- Joins the roll reducer of a robot's wrist to the end of the forearm, and shields the turning ring in front.
- x runs along the forearm from the wrist centre, y level across it, z up.
- Forearm: face at x = 282, pilot bore 116 and 5 deep, twelve M6 screws from behind on a 135 circle, the first 15° from y.
- Reducer: body 90, flange 115 seated at x = 255 from the front, twelve M4 threads on a 102 circle.
- Turning ring: 136 mm, x = 222 to 240, with a lip seal of 143 × 4 round it. The turning wrist body reaches back to x = 222.
- A zeroing gauge (M8) reaches a notch in the ring at x = 236, 17° below −y; grease goes in near it.
- Peak torque 137 N m; bending about 110 N m. Coolant spray.
- The forearm's end is 148 mm across. 800 a year.

The mating faces are round and on one axis, so I turn the housing from 6061-T6 tube and then drill it. A casting would still need all these faces turned.

It is 148 mm outside, flush with the forearm's end, and starts at x = 223, 1 mm clear of the turning body. From the front it has a 143 mm seat for the seal, then 138 mm, which clears the ring by 1 mm. A shoulder at x = 255 takes the reducer's flange, and a 90 mm bore centres its body. A 4 mm spigot centres the housing in the forearm, and flange sealant on the face at x = 282 keeps the coolant out.

The reducer's screws enter from the rear, sunk 14 mm, so they are covered once the forearm is on. At 137 N m each takes 137 / 0.051 / 12 = 224 N, and each M6 takes 169 N. The M6 threads are 17 mm deep. Two side ports, M8 and M6, serve gauge and grease.

CAD program (build123d, mm):

```python
"""Wrist housing."""

import math
from collections import namedtuple
from build123d import *

def on_x(x, y=0, z=0, way=1):
    """A place whose z axis points along x; on_y likewise along y."""
    return Plane((x, y, z), (0, 1, 0), (way, 0, 0)).location


def on_y(y, x=0, z=0, way=1):
    return Plane((x, y, z), (1, 0, 0), (0, way, 0)).location


def polar(radius, angle):
    return radius * math.cos(math.radians(angle)), radius * math.sin(math.radians(angle))


def steps(count, start=0):
    return tuple(start + 360 * k / count for k in range(count))


def around(at, circle):
    """The places of a bolt circle, given as (diameter, angles)."""
    return [at * Pos(*polar(circle[0] / 2, angle)) for angle in circle[1]]


Holes = namedtuple("Holes", "places d depth kind through sink", defaults=("drill", True, None))
Flat = namedtuple("Flat", "at length width height radius", defaults=(0,))
PITCH = {3: 0.5, 4: 0.7, 5: 0.8, 6: 1, 8: 1.25, 10: 1.5, 12: 1.75, 16: 2}
LEAD_IN = 0.5
SLIP = 0.04
Wave = namedtuple("Wave", "ratio pitch body flange flange_z rear face out case_circle case_screw out_circle out_screw shaft tapped")
WAVE_4 = Wave(80, 63.5, 90, 115, (0, 9), -27, 21, 76, (102, steps(12)), 4, (60, steps(12, 15)), 4, 38, True)
GAUGE_THREAD = 8
WRIST_JOINT = 282
BELL_PILOT = 116
BELL_CIRCLE = (135, steps(12, 15))
WRIST_SEAM = 222
WAVE_4_SEAT = 255
RING_D = 136
BARREL_SEAL = (RING_D, 143, 4)
HOUSING_FRONT, HOUSING_R = WRIST_SEAM + 1, 74
HOUSING_PORT_PLACES = [(236, 17), (233, -11)]
HOUSING_PORTS = [Rot(angle, 0, 0) * on_y(1 - HOUSING_R, x, way=-1) for x, angle in HOUSING_PORT_PLACES]
HOUSING_HOLES = {
    "reducer screws": Holes(around(on_x(WRIST_JOINT - 10), WAVE_4.case_circle), 4.5, WRIST_JOINT - 10 - WAVE_4_SEAT, sink=(8, 14)),
    "forearm screws": Holes(around(on_x(WRIST_JOINT), BELL_CIRCLE), 6, 17, "tap", False),
    "gauge": Holes(HOUSING_PORTS[:1], GAUGE_THREAD, 5, "tap", sink=(19, 2)),
    "grease port": Holes(HOUSING_PORTS[1:], 6, 5, "tap", sink=(12, 2))}


def corners(points):
    """Each corner of a polygon as one point, or as start, middle and end of an arc where a third number gives its radius."""
    found = []
    for before, (x, y, *radius), after in zip([points[-1], *points], points, [*points[1:], points[0]]):
        tip = Vector(x, y)
        if not radius:
            found.append([tip])
            continue
        u, v = ((Vector(*p[:2]) - tip).normalized() for p in (before, after))
        half = math.acos(u.dot(v)) / 2
        reach, bulge = radius[0] / math.tan(half), radius[0] / math.sin(half) - radius[0]
        found.append([tip + u * reach, tip + (u + v).normalized() * bulge, tip + v * reach])
    return found


def outline(points):
    area = sum(a[0] * b[1] - a[1] * b[0] for a, b in zip(points, [*points[1:], points[0]]))
    found = corners(points if area > 0 else points[::-1])
    edges = []
    for corner, following in zip(found, [*found[1:], found[0]]):
        edges += [Edge.make_three_point_arc(*corner)] if len(corner) == 3 else []
        edges.append(Edge.make_line(corner[-1], following[0]))
    return Face(Wire(edges))


def oblong(length, width, radius=0):
    with BuildSketch() as sketch:
        if 2 * radius >= width:
            SlotOverall(length, width)
        elif radius:
            RectangleRounded(length, width, radius)
        else:
            Rectangle(length, width)
    return sketch.face()


def turned(profile, at=Location(), mode=Mode.ADD):
    """Revolves a profile of (radius, height) about the z axis of a place."""
    revolve(at * Plane.XZ.location * outline(profile), Axis(at), mode=mode)


def prism(face, start, end, at=Location(), mode=Mode.ADD):
    extrude(at * Pos(0, 0, start) * face, end - start, dir=Plane(at).z_dir, mode=mode)


def drill_size(holes):
    return {"drill": holes.d, "ream": round(holes.d - (0.2 if holes.d <= 13 else 0.5), 1), "tap": round(holes.d - PITCH.get(holes.d, 0) + 0.01, 1)}[holes.kind]


def drill_depth(holes):
    """How deep the drill's full diameter goes: past the thread or the reamed length of a blind hole."""
    return holes.depth + (0 if holes.through else {"drill": 0, "ream": 1, "tap": 1.7 * PITCH.get(holes.d, 0)}[holes.kind])


def machine(cuts=None, holes=None):
    """Takes the seats, flats and holes of a piece's tables out of the part being built."""
    for cut in (cuts or {}).values():
        if isinstance(cut, Flat):
            prism(oblong(cut.length, cut.width, cut.radius), 0, cut.height, cut.at, Mode.SUBTRACT)
            continue
        r, top = cut.d / 2, cut.height
        mouth = [(r, top - LEAD_IN), (r + LEAD_IN, top)] if cut.fit else [(r, top)]
        turned([(cut.inner / 2, 0), (r, 0), *mouth, (cut.inner / 2, top)], cut.at, Mode.SUBTRACT)
    for group in (holes or {}).values():
        r, core, deep = group.d / 2, drill_size(group) / 2, drill_depth(group)
        mouth = [(0, group.sink[1]), (group.sink[0] / 2, group.sink[1]), (group.sink[0] / 2, 0)] if group.sink else [(0, 0)]
        end = [(0, -deep)] if group.through else [(core, -group.depth), (core, -deep), (0, -deep - 0.6 * core)][2 * (core == r):]
        tool = Solid.revolve(Plane.XZ.location * outline([*mouth, (r, 0), (r, -group.depth), *end]), 360, Axis.Z)
        add([at * tool for at in group.places], mode=Mode.SUBTRACT)


def spigot(d, tip, root):
    """The outline of a pilot from its chamfered tip to its root."""
    r = (d - SLIP) / 2
    return [(r - LEAD_IN, tip), (r, tip + math.copysign(LEAD_IN, root - tip)), (r, root)]


def recess(d, mouth, floor):
    """The outline of a locating bore from its chamfered mouth to its floor."""
    return [(d / 2 + LEAD_IN, mouth), (d / 2, mouth + math.copysign(LEAD_IN, floor - mouth)), (d / 2, floor)]


HOUSING_OUTSIDE = [(HOUSING_R - 0.6, HOUSING_FRONT), (HOUSING_R, HOUSING_FRONT + 0.6), (HOUSING_R, WRIST_JOINT - 0.6), (HOUSING_R - 0.6, WRIST_JOINT), *spigot(BELL_PILOT, WRIST_JOINT + 4, WRIST_JOINT)[::-1]]
HOUSING_INSIDE = [*recess(BARREL_SEAL[1], HOUSING_FRONT, HOUSING_FRONT + BARREL_SEAL[2]), (RING_D / 2 + 1, HOUSING_FRONT + BARREL_SEAL[2]), (RING_D / 2 + 1, WAVE_4_SEAT),
                  *recess(WAVE_4.body, WAVE_4_SEAT, WRIST_JOINT + 4)]

with BuildPart() as housing:
    turned(HOUSING_OUTSIDE + HOUSING_INSIDE[::-1], on_x(0))
    machine(holes=HOUSING_HOLES)

result = housing.part
```
